Main piece of a quick coupling for liquids at 17 bar and 80 °C in salt air. Datum: pipe axis and gasket seat, heights towards the socket mouth.

- Takes a 53.4 mm adapter, its nose stopping at height 5.6, and a G 1-1/2 pipe; turned by wrench.
- Keeps a gasket, 55.6 x 41.3 x 6.35 mm, at height 0, and a washer, 48.3 x 39 x 2 mm, at the pipe end. Passage 36 mm or more.
- Carries two opposite arms, 10 mm wide, on 6.44 mm pins with 6.6 mm grip ends, 32.5 mm out at height 22. Cams sweep 10.4 mm round the pivots.
- Stops each shut arm 40 mm out, inside the arm's notch (heights 0 to 10.5).
- Gives each sprung latch nose a hold. It lies 32 to 35.5 mm out, 5.5 mm wide, up to height 5.5, with a 22° leading bevel.
- Each pin pushes 3,500 N, outward and mouthward at 45°.
- 20,000 a year.

Ears and latch holds stand out from a round shell with windows in it, so at 20,000 a year I investment cast it in 316 stainless steel. The bores and thread are turned and the 6.5 mm pin holes drilled and reamed.

The 54 mm socket opens below into a 56 mm recess, 6.5 mm high, whose edge keeps the gasket in. A 38 mm hole through a 3 mm web leaves a seat on both sides. Behind the thread, a 48.5 mm relief holds the washer. A raised band keeps 3.5 mm of wall round the recess.

Each pair of ears is 28 mm wide with a 10.6 mm gap, so each cheek is 8.7 mm thick at the pin. The windows start 3 mm above the recess, outside the seal.

Between the cheeks a bar, 3.8 mm thick, does three jobs. Its outer face stops the arm at 40 mm, and the latch nose hooks behind it with 0.7 mm of room. Its crowned underside pushes the nose back as the arm shuts. Ten flats, 54 mm across, take the wrench.

CAD program (CadQuery, mm):

```python
"""Body. Heights run from the threaded end; the gasket seat, the brief's height 0, is at SEAT_Z = 20.5."""

import cadquery as cq
from math import acos, cos, hypot, radians, sin

TIP, EDGE, CORNER, ROOT, BLEND = 0.2, 0.5, 0.8, 1, 1.5
HEIGHT = 61
RIM_D, RIM_Z = 64.5, 56
WALL_D, WALL_Z, WALL_TOP = 60.5, 32.5, 54
BAND_D, BAND_Z, BAND_TOP = 63, 18.5, 30.5
FLATS, ACROSS_FLATS = 10, 54
PANEL_W, PANEL_H, PANEL_Z, PANEL_DEPTH, PANEL_R = 24, 16, 43, 0.8, 2
PLATE_W, PLATE_H, PLATE_T = 19, 11.5, 0.2
EAR_R, EAR_W, EAR_TAPER = 16.5, 28, 2.3
PIVOT_X, PIVOT_Z, PIVOT_D = 32.5, 42.5, 6.5
CATCH_X, CATCH_W, CATCH_Z, CATCH_TOP, CATCH_BEVEL = 40, 20, 23.5, 30, 2
CATCH_T = 3.8  # the bar that the latch hooks behind, with 0.7 of room for the nose to snap in
RAMP_Z, RAMP_TOP, RAMP_R = 23.7, 26.8, 18  # its underside is a ramp, crowned to follow the nose's bevel as the arm turns
WINDOW_W, WINDOW_TOP = 10.6, 52  # lets the cam through the wall
EAR_X = CATCH_X - EAR_R
GROOVE_D, GROOVE_R, GROOVE_L = 42.9, 11.1, 17.5  # taken as its root, its radius, and its middle from the adapter's nose
CAM_R, CAM_THROW, CAM_ANGLE = 7.7, 2.7, 30  # passes the groove's lip against the gasket alone, and shuts 26 degrees past its high point
CAM_AT = (-CAM_THROW * cos(radians(CAM_ANGLE)), -CAM_THROW * sin(radians(CAM_ANGLE)))
FLANK = acos((GROOVE_D / 2 + GROOVE_R - PIVOT_X - CAM_AT[0]) / (GROOVE_R - CAM_R))
GROOVE_Z = PIVOT_Z + CAM_AT[1] + (GROOVE_R - CAM_R) * sin(FLANK)
SOCKET_D = 54  # takes the 53.4 mm adapter
GASKET_T = 6.35
SQUEEZE = 0.8
RECESS_D, RECESS_H, FLOW_D = 56, 6.5, 38  # gasket recess and flow hole
SEAT_Z = round(GROOVE_Z - GROOVE_L + SQUEEZE - GASKET_T, 1)
THREAD_D = 47.8
THREAD_L = 15
RELIEF_D, SHOULDER_Z = 48.5, 17.5  # thread relief, which also keeps the thread washer


def ears():
    """One pair of ears, with the catch bar between their lower ends."""
    bar = (
        cq.Workplane("XZ")
        .moveTo(CATCH_X - CATCH_T, RAMP_Z)
        .radiusArc((CATCH_X, RAMP_TOP), -RAMP_R)
        .lineTo(CATCH_X, CATCH_TOP)
        .lineTo(CATCH_X - CATCH_T, CATCH_TOP)
        .close()
        .extrude(WINDOW_W / 2, both=True)
    )
    for x, z, radius in ((CATCH_X - CATCH_T, RAMP_Z, TIP), (CATCH_X, RAMP_TOP, CORNER), (CATCH_X, CATCH_TOP, CATCH_BEVEL)):
        bar = bar.edges(cq.selectors.NearestToPointSelector((x, 0, z))).fillet(radius)
    catch = (
        cq.Workplane("XZ")
        .polyline([(EAR_X, CATCH_Z), (CATCH_X - CATCH_BEVEL, CATCH_Z), (CATCH_X, CATCH_Z + CATCH_BEVEL),
                   (CATCH_X, PIVOT_Z), (EAR_X, PIVOT_Z)])
        .close()
        .extrude(CATCH_W / 2, both=True)
        .edges(cq.selectors.BoxSelector((PIVOT_X, -EDGE, 0), (HEIGHT, EDGE, CATCH_TOP)))
        .fillet(BLEND)
        .edges("not (|Y or <X or >Z)")
        .fillet(CORNER)
    )
    profile = (
        cq.Sketch()
        .polygon([(0, -EAR_W / 2), (EAR_R - EAR_TAPER, -EAR_W / 2), (EAR_R, -CATCH_W / 2),
                  (EAR_R, CATCH_W / 2), (EAR_R - EAR_TAPER, EAR_W / 2), (0, EAR_W / 2), (0, -EAR_W / 2)])
        .vertices(">>X[1]")
        .fillet(CORNER)
    )
    boss = cq.Workplane("XY", origin=(EAR_X, 0, PIVOT_Z)).placeSketch(profile).revolve()
    gap = cq.Workplane("XZ").rect(HEIGHT, HEIGHT, centered=False).extrude(WINDOW_W / 2, both=True).cut(bar)
    return catch.union(boss).cut(gap)


def panel():
    """The dish that is sunk into the wall round the marking plate."""
    plate = (
        cq.Workplane("XZ", origin=(0, 0, PANEL_Z))
        .rect(PLATE_W, PLATE_H)
        .extrude(WALL_D)
        .intersect(cq.Workplane("XY").circle(WALL_D / 2 - PANEL_DEPTH + PLATE_T).extrude(HEIGHT, both=True))
    )
    return (
        cq.Workplane("XZ", origin=(0, 0, PANEL_Z))
        .rect(PANEL_W, PANEL_H)
        .extrude(WALL_D)
        .edges("|Y")
        .fillet(PANEL_R + EDGE)
        .cut(cq.Workplane("XY").circle(WALL_D / 2 - PANEL_DEPTH).extrude(HEIGHT, both=True))
        .faces(">Y")
        .edges()
        .fillet(PANEL_R)
        .cut(plate)
    )


def is_root(edge, wall, pairs):
    """Whether an edge runs where the ears meet the wall, outside the cam's window."""
    middle = edge.positionAt(0.5)
    point = cq.Vertex.makeVertex(*middle.toTuple())
    return (abs(middle.y) > WINDOW_W / 2 + EDGE
            and wall.val().distance(point) < 1e-3 and pairs.val().distance(point) < 1e-3)


def is_panel_rim(edge):
    """Whether an edge is part of the panel's outline on the wall."""
    middle = edge.positionAt(0.5)
    return (middle.y < -WALL_D / 3 and abs(middle.z - PANEL_Z) < PANEL_H / 2 + EDGE
            and abs(hypot(middle.x, middle.y) - WALL_D / 2) < 0.01)


# wrench end, with its corners chamfered
wrench_end = (
    cq.Workplane("XY")
    .polygon(FLATS, ACROSS_FLATS / cos(radians(180 / FLATS)))
    .extrude(BAND_Z)
    .cut(
        cq.Workplane("XZ")
        .polyline([(ACROSS_FLATS / 2 - EDGE, 0), (ACROSS_FLATS / 2 - EDGE + 2 * BLEND, 0),
                   (ACROSS_FLATS / 2 - EDGE + 2 * BLEND, BLEND)])
        .close()
        .revolve()
    )
)

# band, wall and rim
outside = (
    cq.Sketch()
    .polygon([(0, BAND_Z), (BAND_D / 2, BAND_Z), (BAND_D / 2, BAND_TOP), (WALL_D / 2, WALL_Z), (WALL_D / 2, WALL_TOP),
              (RIM_D / 2, RIM_Z), (RIM_D / 2, HEIGHT - EDGE), (RIM_D / 2 - EDGE, HEIGHT), (0, HEIGHT), (0, BAND_Z)])
    .vertices(cq.selectors.BoxSelector((EDGE, 0, -1), (RIM_D, RIM_Z + EDGE, 1)))
    .fillet(BLEND)
)
wall = (
    wrench_end
    .union(cq.Workplane("XZ").placeSketch(outside).revolve())
    .edges()
    .filter(lambda e: e.geomType() == "LINE" and abs(e.Center().z - BAND_Z) < EDGE)
    .fillet(CORNER)
)

# ears and marking panel
pair = ears()
pairs = pair.union(pair.rotate((0, 0, 0), (0, 0, 1), 180))
body = wall.union(pairs).edges().filter(lambda e: is_root(e, wall, pairs)).fillet(ROOT)
body = body.cut(panel()).edges().filter(is_panel_rim).fillet(EDGE)

# thread, relief, flow hole, gasket recess and socket
body = body.cut(
    cq.Workplane("XZ")
    .polyline([(0, 0), (THREAD_D / 2 + EDGE, 0), (THREAD_D / 2, EDGE), (THREAD_D / 2, THREAD_L),
               (RELIEF_D / 2, THREAD_L), (RELIEF_D / 2, SHOULDER_Z), (FLOW_D / 2, SHOULDER_Z), (FLOW_D / 2, SEAT_Z),
               (RECESS_D / 2, SEAT_Z), (RECESS_D / 2, SEAT_Z + RECESS_H), (SOCKET_D / 2, SEAT_Z + RECESS_H),
               (SOCKET_D / 2, HEIGHT - EDGE), (SOCKET_D / 2 + EDGE, HEIGHT), (0, HEIGHT)])
    .close()
    .revolve()
)

# cam windows and pivot holes
body = body.cut(
    cq.Workplane("XY", origin=(0, 0, CATCH_TOP))
    .box(2 * PIVOT_X, WINDOW_W, WINDOW_TOP - CATCH_TOP, centered=(True, True, False))
    .edges("|X")
    .fillet(CORNER)
)
body = body.cut(
    cq.Workplane("XZ")
    .pushPoints([(PIVOT_X, PIVOT_Z), (-PIVOT_X, PIVOT_Z)])
    .circle(PIVOT_D / 2)
    .extrude(EAR_W / 2, both=True)
)

result = body
```
